Design the end stop for the elbow of a jib arm that is swung by hand with a 500 kg load.

1. The elbow's axis is vertical. A flat steel plate stands 100 mm behind it and carries the stops, two for each direction of swing, one above the other.
2. Each stop's centre lies 50 mm to the side of the axis. It is held by two M6 flanged button head screws (heads 13.6 mm across and 3.3 mm high) in tapped holes, 28 mm apart vertically.
3. The arm's flat side lies 66.5 mm from the arm's centreline. It should first touch at 103° from straight ahead.
4. Steel meets steel at 110°; the arm must stop before that.
5. One pair takes 41 J, with no more than about 15 kN.
6. Foundry air: dust, warmth, some oil.
7. The same piece should serve left and right. 240 a year.

Taking 41 J at a peak of 13 kN needs about 6.5 mm of squeeze (½ × 13 kN × 6.5 mm = 42 J). Steel can't give that, so the stop is polyurethane of 80 Shore A, sawn on the slant from bar: no mould for 240 a year.

At 103° the arm's side stands 80 mm behind the axis where it crosses the stop's centre, so the block is 20 mm thick there. Its face slopes by 15°, from 24 to 16 mm. The arm arrives within 2° of flat and lies fully flat at 105°, part-way through the squeeze, so the whole 30 × 55 mm face works, less its screw pockets.

The screw heads sit in 14 mm pockets on a 5 mm floor. They end nearly 10 mm below the face, out of the arm's reach. The two holes lie on the centreline, so turning the piece half round makes it fit the other side.

The model, in CadQuery:

```python
"""Elbow buffer. Polyurethane, 80 Shore A. The arm's flat side touches a pair at 103 degrees and lies flat on them at 105; they take 41 J in 6.5 mm with 13 kN.
The origin lies on the steel plate, midway between the screws: x points sideways, away from the elbow's axis, y is vertical and z points toward the arm"""

from math import radians, tan
import cadquery as cq

CLEAR = {5: 5.5, 6: 6.6, 8: 9, 10: 11, 12: 13.5, 16: 17.5}
BUFFER_W = 30
BUFFER_H = 55
BUFFER_T = 20
BUFFER_SLOPE = 15
BUFFER_SCREW_GAP, BUFFER_FLOOR, BUFFER_POCKET_D = 28, 5, 14

BUFFER_SCREWS = [(0, BUFFER_SCREW_GAP / 2), (0, -BUFFER_SCREW_GAP / 2)]

fall = BUFFER_W / 2 * tan(radians(BUFFER_SLOPE))
part = (
    cq.Workplane("XZ")
    .polyline([(-BUFFER_W / 2, 0), (BUFFER_W / 2, 0), (BUFFER_W / 2, BUFFER_T - fall), (-BUFFER_W / 2, BUFFER_T + fall)])
    .close()
    .extrude(BUFFER_H / 2, both=True)
)
holes = cq.Workplane("XY").pushPoints(BUFFER_SCREWS).circle(CLEAR[6] / 2).extrude(BUFFER_T)
pockets = (
    cq.Workplane("XY")
    .workplane(offset=BUFFER_FLOOR)
    .pushPoints(BUFFER_SCREWS)
    .circle(BUFFER_POCKET_D / 2)
    .extrude(BUFFER_T)
)

result = part.cut(holes).cut(pockets)
```
